Hair winds itself along a vacuum robot's brush roller until it reaches the bearing. Something soft has to close the gap at the driven end.

- The gap between the roller's end and the fixed bearing boss is 5.1 mm. The roller has end play: it can slide 0.6 mm away from the boss before a stop at its far end holds it, and the gap is then 5.7 mm.
- The roller's end is a flat disc, 26 mm across, with an open groove inside 15 mm and three slots outside 19 mm. The closure turns with it.
- The boss is 15.8 mm across and holds an oil-filled sintered bush 12 mm across, flush with its face. The closure must not draw oil from the bush.
- The boss sits in a slot in the wall with a rounded end of 8.1 mm radius, so there is a fine gap round it. The wall's face is 0.2 mm behind the boss's.
- Speed is up to 1,300 rpm, dry and dusty. Drag must be negligible.
- 50,000 a year.

Felt traps hair and dust yet rubs lightly, and a plain ring of it is cut from sheet with a steel-rule die.

It is 6 mm thick, in soft felt. At 5 mm nothing squeezes it, so it adds almost no drag at 1,300 rpm, but it does not close the gap: 0.1 mm stays open, and 0.7 mm when the roller has slid to its far stop, while a hair is less than 0.1 mm thick. At 6 mm it is still squeezed by 0.3 mm on the boss at the widest gap, and holds the roller against its stop. It presses with roughly 1 N; at a friction of 0.3 and a radius of 8 mm that costs 2.4 N mm, about 5 % of the roller's rated 50 N mm. The roller must be held 0.3 mm toward the boss while the far stop is fitted.

The outside diameter is 22 mm. That gives an unbroken bonding ring 2 mm wide on the roller's end, between the open groove and the slots. It also reaches about 3 mm past the rounded end of the slot in the wall, and so covers the gap round the boss.

The hole is 13 mm. It clears the 12 mm bush by 0.5 mm all round; felt lying on the bronze would soak up its oil and leave the bearing dry.

The model, in CadQuery:

```python
"""Felt washer."""

import cadquery as cq

FELT_T = 6  # uncompressed; the widest gap squeezes it to 5.7
FELT_WASHER = (22, 13)

outer, inner = FELT_WASHER

result = cq.Workplane("XY").circle(outer / 2).circle(inner / 2).extrude(FELT_T)
```
